Two hundred of these are needed a year, four for each cargo trike, to carry its parcel cabinet and hold it down while letting it come off without tools. The part is fixed to a sill plate 4.76 mm thick by an M6 screw from below, and must hold the underside of the cabinet's rail 9.4 mm above the sill; the rail's wall is 3.17 mm thick and has a keyhole, 19 mm wide at one end and 11 mm along its slot, with 22 mm of free height from the rail's underside. The cabinet is lowered over the part and slides 16 mm forward until the slot's end meets it, in rain and grit, with up to 750 N down and 250 N sideways.

The foot is a mushroom with three diameters. A 24 mm collar, 9.44 mm high, carries the rail and is too wide for the keyhole. A 10 mm neck runs in the 11 mm slot and stops the cabinet at its end. An 18 mm head passes the 19 mm opening but overlaps the slot by 3.5 mm on each side, so it holds the rail down.

The neck is 0.2 mm longer than the rail's wall is thick, which lets the rail slide without rattling much. The head is 6 mm high with a 3.5 mm chamfer, to guide the cabinet as it comes down.

An M6 thread, 11 mm deep from below, leaves a 2 mm wall in the neck. The 250 N is carried there as shear on 50 mm², only 5 MPa.

Sliding would wear through a coating, so the metal is stainless 304. The piece is turned from bar.

CAD program (CadQuery, mm):

```python
"""Cabinet foot. The foot rail stands on its collar and is held down and guided by its head."""

import math
import cadquery as cq


def tan(degrees):
    return math.tan(math.radians(degrees))


PLATE_316 = 4.76
PLATE_516 = 7.94
PITCH = {3: 0.5, 4: 0.7, 5: 0.8, 6: 1, 8: 1.25, 10: 1.5, 12: 1.75, 20: 1.5, 30: 1.5}
TAP_DRILL = {3: 2.5, 4: 3.3, 5: 4.2, 6: 5, 8: 6.8, 10: 8.5}
OUTRIGGER_TOP = 125
TRIM_WALL = 1.5
SILL_TOP = OUTRIGGER_TOP + PLATE_316
CAB_LOW = SILL_TOP + PLATE_516
SK_LOW = CAB_LOW + TRIM_WALL
FOOT_D = 24
FOOT_NECK = 10
FOOT_HEAD = 18
FOOT_HEAD_H = 6
FOOT_PLAY = 0.2
FOOT_THREAD = 11
FOOT_H = SK_LOW - SILL_TOP
FOOT_RAIL_T = 3.17


def blind_tap(size, depth):
    """A blind thread, drilled three pitches deeper."""
    drilled, r = depth + 3 * PITCH[size], TAP_DRILL[size] / 2
    return (
        cq.Workplane("XZ")
        .polyline([
            (0, 0),
            (size / 2, 0),
            (size / 2, depth),
            (r, depth),
            (r, drilled),
            (0, drilled + r / tan(59)),
        ])
        .close()
        .revolve(360, (0, 0), (0, 1))
    )


under = FOOT_H + FOOT_RAIL_T + FOOT_PLAY
top = under + FOOT_HEAD_H
foot = (
    cq.Workplane("XZ")
    .polyline([
        (0, 0),
        (FOOT_D / 2 - 0.3, 0),
        (FOOT_D / 2, 0.3),
        (FOOT_D / 2, FOOT_H - 0.5),
        (FOOT_D / 2 - 0.5, FOOT_H),
        (FOOT_NECK / 2, FOOT_H),
        (FOOT_NECK / 2, under),
        (FOOT_HEAD / 2, under),
        (FOOT_HEAD / 2, top - 3.5),
        (FOOT_HEAD / 2 - 3.5, top),
        (0, top),
    ])
    .close()
    .revolve(360, (0, 0), (0, 1))
    .cut(blind_tap(6, FOOT_THREAD))
)

result = foot
```
